Our outdoor charging cabinet stands on a welded steel plinth that is open at the back. Please design the panel that closes it.

Measure heights from the ground and widths from the middle. The plinth is 800 mm wide. Its bottom plate ends at 10 mm height and its top plate begins at 114. Between them, a flange at each side reaches from 335 mm out to the plinth's side. The flanges lie 2 mm in from the rear edges of both plates and have M6 threads at ±350, at heights of 25 and 89.

The panel carries none of the cabinet's weight, but must come off from behind. Nothing may stand out more than 4 mm beyond the plates' rear edges, as a wall may follow. Expect rain, snow, road salt and -25 to 45 °C. We need 800 a year.

This panel only has to close an opening and come off again, so it is a flat piece of 2 mm DC01 steel, laser cut, then electro-galvanised and powder coated against salt. The zinc keeps rust from creeping under the powder where a stone or a screw head chips it. At 800 a year a press tool isn't worth its cost.

The flanges lie 2 mm in, so 2 mm sheet ends flush with the two plates and only the screw heads stand out.

It is 103 mm high in a gap of 104, which leaves 0.5 mm above and below. The four 6.6 mm holes let it shift only 0.3 mm on M6 screws, so it can't rub its coating off on the plates. At 796 mm wide it stays 2 mm inside the plinth's sides.

The holes sit at ±350 mm and at heights of 25 and 89, over the threads. The corners are rounded to 2 mm.

The part in FreeCAD (millimetres):

```python
"""Plinth cover."""

import FreeCAD as App
import Part
from FreeCAD import Vector

BOTH = (-1, 1)  # left, right
CLEAR = {3: 3.4, 4: 4.5, 5: 5.5, 6: 6.6, 8: 9, 10: 11, 12: 13.5}  # clearance holes
T = 2  # thickness of the sheet
HALF = 400
PLINTH_H = 118
SOLE_T = 10
PLINTH_T = 4
COVER_SCREWS = [(s * 350, z) for s in BOTH for z in (25, 89)]


def slab(w, h, t, r, at):
    """Plate in the plane (y, z), thick along +x, with rounded corners."""
    y, z = at
    box = Part.makeBox(t, w, h, Vector(0, y - w / 2, z - h / 2))
    corners = [e for e in box.Edges if e.BoundBox.XLength > t / 2]
    return box.makeFillet(r, corners)


def holes(shape, d, depth, at):
    """Holes along x, right through the depth."""
    drills = [Part.makeCylinder(d / 2, depth + 2, Vector(-1, y, z), Vector(1, 0, 0)) for y, z in at]
    return shape.cut(drills)


part = slab(2 * (HALF - T), PLINTH_H - SOLE_T - PLINTH_T - 1, T, 2, (0, (PLINTH_H + SOLE_T - PLINTH_T) / 2))
part = holes(part, CLEAR[6], T, COVER_SCREWS)

result = part
Part.show(result)
```
